We need an electrical screen for the head of a glass pH electrode, so that a hand nearby doesn't shift the reading. The measuring lead runs up the axis, inside a 12.0 mm glass tube.

Measure downward from the underside of the outer contact's flange, which is 12.7 mm across. Below it the contact, in nickel-plated brass, has a 12.2 mm skirt 4.5 mm long. The screen needs a lasting electrical joint to that skirt. The glass starts at 5 mm and runs on down out of the head.

A plastic housing, 16 mm outside, is then moulded hot round contact and screen, with a steel core supporting the bore. It ends at 20 mm. Leave its last 2 mm free for the cement between housing and glass.

The screen isn't asked to carry cable loads. Service is -5 to 90 °C, and we build 6,000 a year.

The lead needs conducting metal all round it, joined to the outer contact. A plain sleeve does that with no slot or seam, so it is sawn from thin copper tube and deburred. Copper conducts well and solders readily to the nickel-plated skirt. The solder must be a high-melting grade, because hot plastic flows round the joint afterwards.

The 12.3 mm bore leaves 0.05 mm a side on the skirt for solder, over a 4.5 mm lap. It also clears the glass by 0.15 mm a side.

The 0.2 mm wall brings the outside to 12.7 mm, flush with the flange. The housing then keeps an even wall of (16 − 12.7)/2 = 1.65 mm over both. So thin a sleeve can take the moulding pressure because the steel core backs it.

It is 18 mm long, from the flange to the edge of the cement. That is all the length available; ending higher would leave more of the lead unscreened.

The model, in FreeCAD:

```python
"""Shield. z points up, and the underside of the contact's flange is at z = -2.5, not 0."""

import FreeCAD as App
import Part
from FreeCAD import Vector

HEAD_L = 22.5
HEAD_ROOF = 1.5
SHIELD_D = 12.7
SHIELD_WALL = 0.2
CEMENT_L = 2
FLANGE_L = 1
SHIELD_BORE = SHIELD_D - 2 * SHIELD_WALL
SHIELD_TOP = -HEAD_ROOF - FLANGE_L
SHIELD_Z = CEMENT_L - HEAD_L

height = SHIELD_TOP - SHIELD_Z
base = Vector(0, 0, SHIELD_Z)

outer = Part.makeCylinder(SHIELD_D / 2, height, base)
inner = Part.makeCylinder(SHIELD_BORE / 2, height, base)

result = outer.cut(inner)
Part.show(result)
```
